Over the controller at the end of a drone's front arm goes a weatherproof cover that also houses a radio aerial and a lamp window, out in sun and spray. From the motor's axis at the joint (z = 0, x outward), the pod's rim has corners at (−36, ±21), (14, ±21) and (34, ±15); M2.5 screws hold the cover on lugs at (−8, ±24.5), whose tops are at z = 0, and a 1.5 mm foam seal on the rim wants closing to 1 mm. The aerial is a strip 70 mm long and 6 mm wide that stands upright from z = 16 to 86 near x = 8, the lamp window in the nose is 16 mm wide and reaches z = 29, and a 17 mm cable grommet sits in the back wall, centred on the joint. Both flanks of the pod carry cooling ribs, 2 mm wide and standing out 2.2 mm, at x = −29, −24.5, −20, −15.5, −0.5, 4 and 8.5; they end at z = 0, and the cover continues them. Production takes 1,200 a year.

The radio aerial inside rules out metal, and the sun asks for a plastic that weathers well: ASA, injection moulded with 1.6 mm walls.

The cap is low at the back, 16 mm, and slopes up to 36 mm over the controller. From there a hollow fin rises to 116 mm and takes the upper part of the aerial, which is glued flat to its side wall. The fin narrows from 22 mm at its foot to 9.6 mm at the tip, so that the long core can be pulled out downward; the cap's own sides lean 3°.

Two ears rest directly on the lugs at z = 0, while the rim is cut back to z = 1. Tightening the screws thus closes the foam to 1 mm and no further. The nose has the lamp's opening and the back wall a half-round for the grommet, both open at the rim so that they draw with the core. Short ribs run up both flanks.

The model, in build123d:

```python
"""Front cap."""

import math
from build123d import *

CUT, ADD = Mode.SUBTRACT, Mode.ADD
CLEAR = {2: 2.4, 2.5: 2.9, 3: 3.4, 4: 4.5}
UP, DOWN = (0, 0, 1), (0, 0, -1)


def tan(angle):
    return math.tan(math.radians(angle))


def both(half):
    """A list of points or corners on the +y side, closed by its mirror image."""
    return [*half, *[(x, -y, *rest) for x, y, *rest in reversed(half)]]


def oblong(x0, x1, half_width, r):
    return both([(x0, half_width, r), (x1, half_width, r)])


RIM_SEAL_GAP = 1
POD_BACK, POD_NOSE, POD_HALF, POD_DRAFT = -36, 34, 21, 3
POD_PORT_D = 17
CAP_SCREWS = both([(-8, 24.5)])
CAP_EAR_T = 3.5
CAP_WALL, CAP_SHOULDER, CAP_H, TOWER_BACK = 1.6, 16, 36, -14
POD_RIBS, POD_RIB_W, POD_RIB_OUT, POD_RIB_H = (-29, -24.5, -20, -15.5, -0.5, 4, 8.5), 2, 2.2, 12  # in line with the pod's cooling ribs, up from the joint
FIN_FOOT, FIN_KNEE, FIN_TIP = (-9, 27, 11, CAP_H), (-5, 24, 8, 54), (0, 13, 4.8, 116)  # x0, x1, half width, z
LENS_W = 16
LENS_H = 29
DOME_X = 12
GNSS_SCREWS = both([(DOME_X, 11)])


def outline(corners, z=0, inset=0):
    """The face inside clockwise corners (x, y, radius) at height z, drawn in by inset."""
    points, arcs = [Vector(x, y, z) for x, y, _ in corners], []
    for k, point in enumerate(points):
        come, go = (point - points[k - 1]).normalized(), (points[(k + 1) % len(points)] - point).normalized()
        first, second = come.cross(Vector(UP)), go.cross(Vector(UP))
        convex = 1 if come.cross(go).Z < 0 else -1
        r = convex * max(corners[k][2] - convex * inset, 0.5)
        centre = point + (first + second) * ((inset + r) / (1 + first.dot(second)))
        arcs.append([centre - way * r for way in (first, (first + second).normalized(), second)])
    edges = [e for k, arc in enumerate(arcs) for e in (Edge.make_line(arcs[k - 1][2], arc[0]), Edge.make_three_point_arc(*arc))]
    return Face(Wire(edges))


def drafted(face, rise, angle):
    """A level face extruded up or down, with its sides leaning in by the angle."""
    prism = Solid.extrude(face, (0, 0, rise))
    sides = [f for f in prism.faces() if abs(f.normal_at().Z) < 0.5]
    return prism.draft(sides, Plane(face.center(), z_dir=(0, 0, rise)), angle) if angle else prism


def skin(plan, levels, mode=ADD):
    """A body on one plan, through levels (z, inset)."""
    for pair in zip(levels, levels[1:]):
        (z0, wide), (z1, narrow) = sorted(pair, key=lambda level: level[1])
        add(drafted(outline(plan, z0, wide), z1 - z0, math.degrees(math.atan2(narrow - wide, abs(z1 - z0)))), mode=mode)


def pegs(points, z0, z1, d, draft=0, mode=ADD, at=Location()):
    """Round bosses or holes, d across at z0 and narrowing toward z1."""
    high, toward = abs(z1 - z0), UP if z1 > z0 else DOWN
    bases = [Plane((x, y, z0), x_dir=(1, 0, 0), z_dir=toward) for x, y in points]
    add([at * (Solid.make_cone(d / 2, d / 2 - high * tan(draft), high, base) if draft else Solid.make_cylinder(d / 2, high, base))
         for base in bases], mode=mode)


def peg(z0, z1, d, draft=0, mode=ADD, at=Location()):
    pegs([(0, 0)], z0, z1, d, draft, mode, at)


def slab(xs, ys, zs, draft=0, mode=ADD, at=Location()):
    """A rib, pad or window between pairs of limits (a single number: so far to each side), narrowing from the first z to the second."""
    (x0, x1), (y0, y1), (z0, z1) = [v if isinstance(v, tuple) else (-v, v) for v in (xs, ys, zs)]
    foot = Face(Wire.make_polygon([(x0, y0, z0), (x1, y0, z0), (x1, y1, z0), (x0, y1, z0)]))
    rib = drafted(foot, z1 - z0, draft)
    add([place * rib for place in (at if isinstance(at, list) else [at])], mode=mode)


def pod_plan(back=POD_BACK):
    return both([(back, POD_HALF, 6), (14, POD_HALF, 20), (POD_NOSE, 15, 5)])


ALONG_X = Location(Plane.YZ)
SIDES = [Rot(Z=180), Rot(Z=0)]


def cap_ears(z1, draft):
    for x, y in CAP_SCREWS:
        low, high = sorted((y + math.copysign(3.6, y), y - math.copysign(8, y)))
        ear = [(x - 3.6, high, 3.3), (x + 3.6, high, 3.3), (x + 3.6, low, 3.3), (x - 3.6, low, 3.3)]
        skin(ear, [(0, 0), (z1, abs(z1) * tan(draft))])


def pod_ribs(side):
    ribs = [Pos(x, 0) * turn for x in POD_RIBS for turn in SIDES]
    slab(POD_RIB_W / 2, (POD_HALF - 1.5, POD_HALF + POD_RIB_OUT), (0, side * POD_RIB_H), 2, at=ribs)


def cap_skin(wall, fin):
    levels = [(POD_BACK, 0), (POD_BACK, CAP_SHOULDER - wall * 0.4), (TOWER_BACK - wall * 0.6, CAP_H - wall)]
    loft([outline(pod_plan(back), z, wall + z * tan(POD_DRAFT)) for back, z in levels], ruled=True)
    if fin:
        loft([outline(oblong(x0, x1, half, 3.6), z - wall, wall) for x0, x1, half, z in (FIN_FOOT, FIN_KNEE, FIN_TIP)], ruled=True)


def cap_room(fin):
    with BuildPart() as room:
        cap_skin(CAP_WALL, fin)
        slab((POD_NOSE - 8, POD_NOSE + 4), LENS_W / 2, (0, LENS_H), POD_DRAFT)
        peg(POD_BACK - 0.2, POD_BACK + 5, POD_PORT_D, at=ALONG_X)
        extrude(outline(pod_plan(), 0, -0.2), RIM_SEAL_GAP, dir=UP)
    return room.part


fin = True

with BuildPart() as cap:
    cap_skin(0, fin)
    cap_ears(CAP_EAR_T, 2)
    pod_ribs(1)
    add(cap_room(fin), mode=CUT)
    pegs(CAP_SCREWS, 0, CAP_EAR_T, CLEAR[2.5], mode=CUT)
    if not fin:
        pegs(GNSS_SCREWS, CAP_H - CAP_WALL, CAP_H, CLEAR[2.5], mode=CUT)
        pegs([(DOME_X, 0)], CAP_H - CAP_WALL, CAP_H, 8.2, mode=CUT)

result = cap.part
```
